At the tip of a robot's wrist a small servo motor drives the tool through a strain wave reducer. This piece sits between them and closes the wrist housing; its rim is visible from outside. Datum: the reducer's flange face.

- Reducer: 73 mm flange, twelve M3 screws on 65 mm, a 40 mm lid 2 mm proud, greased inside.
- Wrist housing: 73 mm across, with a 57 mm bore 4 mm deep and threads for the same twelve screws.
- Motor: 40 mm frame, oil seal on its shaft, 30 mm pilot 2.5 mm high, four M4 on 46 mm at 45° to the reducer's zero line; the screw ring is turned 15° from that line. Its 20 mm shaft must reach 7 to 9 mm past the datum.

The coupling takes 0.045 mm between the axes. Loads are 23 N m peak torque and 15 N m of bending. Oil mist outside, IP54; grease must stay in. 200 a year.

Motor and reducer must share an axis within 0.045 mm, so both seats are turned in one chucking. Each bore is 0.02 mm over its pilot, which puts the axes at most 0.02 mm apart at nominal sizes. Pilots made to h7 may be 0.021 and 0.025 mm smaller, which brings this to 0.043 mm; so the bores' tolerance must lie wholly below 30.02 and 40.02 mm.

The ring is 6061-T6. Its flange matches the 73 mm housing and is 9 mm thick; a 3 mm spigot of 56.96 mm centres it in the housing. The 12 mm total brings the shaft's end 8 mm past the datum.

The twelve M3 screws go through reducer and ring into the housing, so the ring is simply clamped; 23 N m puts only 59 N on each. The motor hangs on four M4 threads in the ring itself. Grooves 1.15 mm deep for 1.5 mm cord seal the ring to reducer and motor: one keeps mist out of the reducer, the other keeps grease from creeping out at the motor's flange, and the motor's own oil seal keeps it out of the motor. The four M4 threads run through the ring between the two cords and would let grease past both, so their screws are set in a thread locker that also seals. The joint to the housing has no cord, and metal to metal alone is not enough for IP54 in oil mist: the housing's whole face gets a thin film of non-setting flange sealant before the ring goes on. The twelve screws press the film out until the bare faces touch. The housing is earthed through this joint, so continuity from motor to housing is measured once the screws are tight. The rim is painted like the arm.

CAD program (OpenSCAD, mm):

```openscad
// J6 adapter.

$fn = 192;

// motor
M40_PILOT = 30;
M40_PCD = 46;
M40_SCREW = 4;

// strain wave unit
UNIT6_OD = 73;
UNIT6_PCD = 65;
UNIT6_N = 12;
UNIT6_LID = [40, 2];  // diameter, height

CLEARANCE_M3 = 3.4;
LEAD = 0.5;  // lead-in on bores and spigots
PLAY = 0.04;
CLOSE = 0.02;  // on each pilot between a motor and a cup unit: 0.02 off centre in all at nominal sizes, where the unit's Oldham coupling takes 0.045
ADAPTER6_T = 9;  // the flange; it lies in non-setting sealant on the housing's face
J6_TURN = 15;
WRIST_ROOM = 57;

PILOT = 3;
O_RING6 = 52;  // inner diameter of the groove
MOTOR_RING6 = M40_PILOT + 3;  // keep the grease in at the motor's flange
GROOVE_WIDE = 2;
GROOVE_DEEP = 1.15;
J6_MOTOR_Z = -ADAPTER6_T - PILOT;

eps = 0.1;

// The turned piece, with a lead-in on every outer corner.
module turned() {
    spigot = (WRIST_ROOM - PLAY) / 2;
    flange = UNIT6_OD / 2;
    lid = (UNIT6_LID[0] + CLOSE) / 2;
    lid_z = -UNIT6_LID[1] - 0.2;
    bore = (M40_PILOT + CLOSE) / 2;

    rotate_extrude()
        polygon([
            [spigot - LEAD, J6_MOTOR_Z],
            [spigot, J6_MOTOR_Z + LEAD],
            [spigot, -ADAPTER6_T],
            [flange - LEAD, -ADAPTER6_T],
            [flange, -ADAPTER6_T + LEAD],
            [flange, -LEAD],
            [flange - LEAD, 0],
            [lid + LEAD, 0],
            [lid, -LEAD],
            [lid, lid_z],
            [bore + LEAD, lid_z],
            [bore, lid_z - LEAD],
            [bore, J6_MOTOR_Z + LEAD],
            [bore + LEAD, J6_MOTOR_Z]
        ]);
}

// An O-ring groove, cut to GROOVE_DEEP either side of z = 0.
module groove(bore) {
    linear_extrude(2 * GROOVE_DEEP, center = true)
        difference() {
            circle(bore / 2 + GROOVE_WIDE);
            circle(bore / 2);
        }
}

// Holes on a pitch circle, down from z = 0.
module ring_holes(pcd, count, start, d, thick) {
    for (k = [0 : count - 1])
        rotate(start + 360 * k / count)
            translate([pcd / 2, 0, -thick - eps])
                cylinder(d = d, h = thick + 2 * eps);
}

difference() {
    turned();

    groove(O_RING6);
    translate([0, 0, J6_MOTOR_Z])
        groove(MOTOR_RING6);

    // unit
    ring_holes(UNIT6_PCD, UNIT6_N, J6_TURN, CLEARANCE_M3, ADAPTER6_T);

    // motor, tapped through
    ring_holes(M40_PCD, 4, 45, M40_SCREW, -J6_MOTOR_Z);
}
```
